- Purpose: holds a hose clip beside the front body point of a subframe, on one side of the car only.
- Datum: x outboard, y forward from the rail axis abreast of the crossmember; z toward the body from the face of a 4.8 mm steel plate.
- The bracket is welded to that plate. The plate's edge has its corners, slightly rounded, at (6, 118), (−16, 132), (6, 178) and (15, 180).
- Clip: pushed outboard into an 8 mm hole at y = 136, z = 15, in a face at x = −17.
- A body bolt's seat, 29 mm across, is centred at (32, 191) and must stay free.
- Room toward the body: 30 mm.
- Load: the hose's weight and shake. Wet and salty.
- 200,000 a year.

The clip needs an upright wall at x = −17, and the weld needs a flat foot on the plate. A plain angle would do both but could flap. I therefore turn the wall round an 18 mm corner into a second wall along the front, so the two brace each other.

It is formed from 2.28 mm S355MC, trimmed, and pierced from the side by a cam. The walls stand 24 mm high, which leaves 5 mm of metal above the clip hole and 6 mm to the limit. The bend between foot and walls has a 7 mm outer radius, clear of the hole.

The foot stops at x = 11, about 15 mm from the bolt's seat. The rear and outer sides have no walls, so the weld can be reached and water runs off.

CAD program (OpenSCAD, mm):

```openscad
/*
Hose bracket, drawn with its foot on top.

x and y are the brief's. z runs toward the road from the free edge of the walls:
the plate's face is at z = 24, and the clip hole, 15 from it, at z = 9.
*/

$fn = 96;

eps = 0.1;
THIN = 2.28;
HOSE_H = 24;
HOSE_R = 7;
HOSE_IN = -17;
HOSE_HOLE = [136, 9, 8];  // the hole in its inner wall: y, z, across
HOSE_PLAN = [[HOSE_IN, 100, 8], [50, 100, 8], [50, 182, 8], [HOSE_IN, 161, 18]];
HOSE_TRIM = [[-30, 121, 0], [11, 121, 8], [11, 190, 0], [-30, 190, 0]];

function xy(c) = [c[0], c[1]];
function unit(v) = v / norm(v);

// Centre of the arc that rounds corner i.
function arc_centre(corners, i) =
    let (
        n = len(corners),
        p = xy(corners[i]),
        u = unit(xy(corners[(i + n - 1) % n]) - p),
        v = unit(xy(corners[(i + 1) % n]) - p)
    )
    p + (u + v) * corners[i][2] / abs(cross(u, v));

// A prism on the corners (x, y, radius), some of them sharp.
module rounded(corners, height) {
    linear_extrude(height)
        hull() {
            polygon([for (c = corners) if (c[2] == 0) xy(c)]);
            for (i = [0 : len(corners) - 1])
                if (corners[i][2] > 0)
                    translate(arc_centre(corners, i))
                        circle(r = corners[i][2]);
        }
}

// A round post from z = bottom to z = top, its upper edge filleted.
module post(radius, bottom, top, fillet) {
    rotate_extrude()
        polygon(concat(
            [[0, bottom], [radius, bottom]],
            [for (a = [0 : 3.75 : 90])
                [radius - fillet + fillet * cos(a), top - fillet + fillet * sin(a)]],
            [[0, top]]
        ));
}

// The full hose cover, drawn in by inset on its sides and top.
module cover(inset, bottom) {
    hull()
        for (i = [0 : len(HOSE_PLAN) - 1])
            translate(arc_centre(HOSE_PLAN, i))
                post(HOSE_PLAN[i][2] - inset, bottom, HOSE_H - inset, HOSE_R - inset);
}

module hole() {
    translate([HOSE_IN, HOSE_HOLE[0], HOSE_HOLE[1]])
        rotate([0, 90, 0])
            cylinder(d = HOSE_HOLE[2], h = 3 * THIN, center = true);
}

module bracket() {
    difference() {
        intersection() {
            cover(0, 0);
            translate([0, 0, -eps])
                rounded(HOSE_TRIM, HOSE_H + 2 * eps);
        }
        cover(THIN, -eps);
        hole();
    }
}

bracket();
```
